A robot vacuum's bin slides out to the rear. This part is the button that the thumb presses down, and the catch that holds the bin. Measure y rearward from the wheel axle and z from the ground.

The bin's rear wall has a window 39.4 mm wide, up to z 63.4. Behind it is a pocket 44.4 mm wide, y 140.3 to 159.4, z 43.5 to 65.3. Its rear limit is given on the centre line: the wall is curved and leans in, and 21.6 mm to either side its inner face is at y 157.9 at the floor and 157.7 under the roof. The roof over it, up to z 67.3, has a slot 16.8 mm wide from y 152.85 to 158.1. The robot's shell has a fixed stop beyond the slot: front face at y 157.75, lower edge at z 68.

A 5.5 mm spring stands at y 143.8 on z 43.5, about 19 mm long when fitted, and pushes up with 2 to 4 N. The full bin, about 1 kg, must hold with the tail down. Pushing the bin in must latch it. Water drips here. 200,000 a year.

The latch slides on ABS thousands of times, wet and without grease, so I mould it in acetal. One piece does all three jobs: button, slide and pawl.

The button is 38 mm wide and 15.7 mm high, with 3.8 mm below it for travel. A 1.8 mm flange round it, 43.2 mm wide, keeps it from falling out, and rests under the roof as the upper stop. Two side guides run 17 mm deep into the pocket, so that a thumb pressing off-centre doesn't tilt and jam it. A block between them seats the spring at z 62.8.

The flange's rear face is at y 157.7. Carried out to its ends, it would touch the curved wall under the roof, with no clearance to slide. So the outer 1.9 mm on each side of the button lies 0.2 mm further forward, at y 157.5, which leaves 0.2 mm at the tightest place. The flange is 1.6 mm thick there; the pawl's rear face stays at y 157.7.

The pawl is 16 mm wide and 4.7 mm thick, and rises to z 70.65. That puts 2.65 mm behind the stop. A press of 3.5 mm clears it by 0.85 mm. Its front slopes at about 42°, so the stop pushes it down when the bin goes in. The mould parts at the flange; the button is hollow from outside, for the thumb.

The part in CadQuery (millimetres):

```python
"""Bin latch. Here y points forward from the wheel axle, so the brief's rearward distances are negative; z is from the ground."""

import math
import cadquery as cq

WALL = 2
DRAFT = 1
TALL_DRAFT = 0.6
Z_BIN = 67.3
Z_BAY = 68
LATCH_HALF = 19
LATCH_Z = (47.3, 63)
LATCH_POCKET_Y, LATCH_FLANGE_Y, LATCH_SPRING_Y, Z_LATCH_SHELF = -140.3, -157.7, -143.8, 62.8


def lean(height, angle=TALL_DRAFT):
    return height * math.tan(math.radians(angle))


def pair(solid):
    return solid.union(solid.mirror("YZ"))


def block_y(x0, x1, z0, z1, y0, y1, r=0, angle=DRAFT):
    """A wall, rib or pocket with corner radius r, full size at y0, extruded to y1 with its sides leaning in."""
    outline = cq.Sketch().rect(z1 - z0, x1 - x0)
    if r:
        outline = outline.vertices().fillet(r)
    return (
        cq.Workplane("ZX", origin=((x0 + x1) / 2, y0, (z0 + z1) / 2))
        .placeSketch(outline)
        .extrude(y1 - y0, taper=angle)
    )


Z_ROOF = Z_BIN - WALL

(low, high), back, front, half = LATCH_Z, LATCH_FLANGE_Y, LATCH_POCKET_Y - 0.5, LATCH_HALF + 2.6

latch = block_y(-LATCH_HALF, LATCH_HALF, low, high, -160, back, 1.5, 0).union(
    block_y(-LATCH_HALF, LATCH_HALF, low, high, back, LATCH_SPRING_Y - 3.3, 1.5)
)

# flange, guides, spring seat and pawl
flange = block_y(-half, half, low - 0.2, Z_ROOF, back, back + 1.8, angle=0)
guides = pair(block_y(half - 1.9, half, low - 0.2, Z_ROOF, back, front, angle=TALL_DRAFT))
seat = block_y(-8, 8, Z_LATCH_SHELF - lean(LATCH_SPRING_Y - back), Z_ROOF, back, front, angle=TALL_DRAFT)
pawl = (
    cq.Workplane("YZ")
    .polyline([
        (back, Z_ROOF - 1),
        (back + 4.7, Z_ROOF - 1),
        (back + 4.7, Z_BIN),
        (back + 1, Z_BAY + 2.6),
        (back, Z_BAY + 2.65),
    ])
    .close()
    .extrude(9, both=True)
    .intersect(block_y(-8, 8, 60, 75, back, front))
)
latch = latch.union(flange).union(guides).union(seat).union(pawl)

latch = latch.cut(block_y(1.7 - LATCH_HALF, LATCH_HALF - 1.7, low + 1.7, high - 1.7, -160, LATCH_SPRING_Y - 5, 1))
# the flange's ends clear the curved wall
latch = latch.cut(pair(block_y(half - 1.9, half + 1, low - 1, Z_ROOF + 1, back - 1, back + 0.2, angle=0)))

result = latch
```
